We need the middle gear of a small closed gearbox, turning at 25 rpm. It takes its drive from a 12-tooth pinion and passes it to a 60-tooth wheel, for 4:1 and then 5:1. All teeth are module 0.8, 20 degrees.

Heights are from the face of the lower boss it runs on. The 60-tooth wheel, shifted -0.3, lies at 0.5 to 6.5 mm, 28.8 mm away; its 12 mm hub rises to 8.5 mm. The driving pinion, shifted +0.3, lies at 6.5 to 14.5 mm, 24.0 mm away. The upper boss starts at 12.9 mm. Between the bosses stands a fixed steel axle of 3 mm.

Torque is 0.09 N m at most. The box is greased. Yearly need: 1,000.

The two ratios settle the teeth: 48 for the driven wheel, 12 for the pinion that drives the next. Acetal runs well on greased steel, and one injection moulding joins both gears without a key.

Twelve teeth would be undercut at 20 degrees, so the pinion is shifted +0.3. The wheel gets -0.3 to suit its own mate. Both centre distances then stay standard.

The pinion is 8 mm long and covers the big wheel's whole face. The 48-tooth wheel sits above it, 4.5 mm wide; its teeth see only 0.09 / 0.0192 = 4.7 N. Total height is 12.5 mm, which leaves 0.4 mm of end play.

The wheel is dished to a 2 mm web under a rim of about 2 mm, so that it cools evenly and stays round. The bore is cored from both ends and is tightest, 3.2 mm, where the cores meet.

CAD program (build123d, mm):

```python
"""Second gear."""

import math
from build123d import *

DRAFT, FIT_DRAFT = 0.7, 0.55  # of bosses and ribs, and of faces that fit
AXLE_D = 3
MODULE, SHIFT, BACKLASH = 0.8, 0.3, 0.16
PINION = 12
SECOND_WHEEL = 48
PINION_FACE = 8
SECOND_FACE = 4.5
RUNNING = 0.2


def peg(d, root, tip, draft=DRAFT, mode=Mode.ADD):
    """A round between two heights at each place in force, d across at its tip and drafted from its root."""
    height, upright = abs(tip - root), (Align.CENTER, Align.CENTER, Align.MIN)
    radii = (d / 2 + height * math.tan(math.radians(draft)), d / 2)
    with Locations((0, 0, min(root, tip))):
        if draft:
            Cone(*(radii if root < tip else radii[::-1]), height, align=upright, mode=mode)
        else:
            Cylinder(d / 2, height, align=upright, mode=mode)


def hole(d, mouth, end, draft=0):
    peg(d, mouth, end, draft, Mode.SUBTRACT)


def polar(r, angle):
    return Vector(r, 0).rotate(Axis.Z, angle)


def toothed(teeth, shift):
    """Involute outline of 20 degrees, with a tooth on +x."""
    pressure, pitch = math.radians(20), MODULE * teeth / 2
    base, root, tip = pitch * math.cos(pressure), pitch - MODULE * (1.25 - shift), pitch + MODULE * (1 + shift)

    def flank(r, middle, side):
        roll = math.acos(min(base / r, 1))
        half = (MODULE * (math.pi / 2 + 2 * shift * math.tan(pressure)) - BACKLASH / 2) / (2 * pitch) + math.tan(pressure) - pressure - math.tan(roll) + roll
        return polar(r, middle + side * math.degrees(half))

    start, step = max(base, root), 360 / teeth
    with BuildSketch() as outline:
        with BuildLine():
            for middle in (k * step for k in range(teeth)):
                for side in (-1, 1):
                    ThreePointArc(*(flank(r, middle, side) for r in (start, start + 0.4 * (tip - start), tip)))
                    if root < base:
                        Line(flank(root, middle, side), flank(base, middle, side))
                Line(flank(tip, middle, -1), flank(tip, middle, 1))
                Line(flank(root, middle, 1), flank(root, middle + step, -1))
        make_face()
    return outline.sketch


teeth = SECOND_WHEEL
shift = -SHIFT
face = SECOND_FACE

top = PINION_FACE + face
with BuildPart() as gear:
    extrude(toothed(PINION, SHIFT), amount=PINION_FACE, dir=(0, 0, 1))
    extrude(Pos(0, 0, PINION_FACE) * toothed(teeth, shift), amount=face, dir=(0, 0, 1))
    hole(MODULE * teeth - 6.5, top, PINION_FACE + 2, 2)
    peg(7, PINION_FACE, top, 2)
    for face in (0, top):  # cored from both ends
        hole(AXLE_D + RUNNING, face, PINION_FACE - 1.5, FIT_DRAFT)

result = gear.part
```
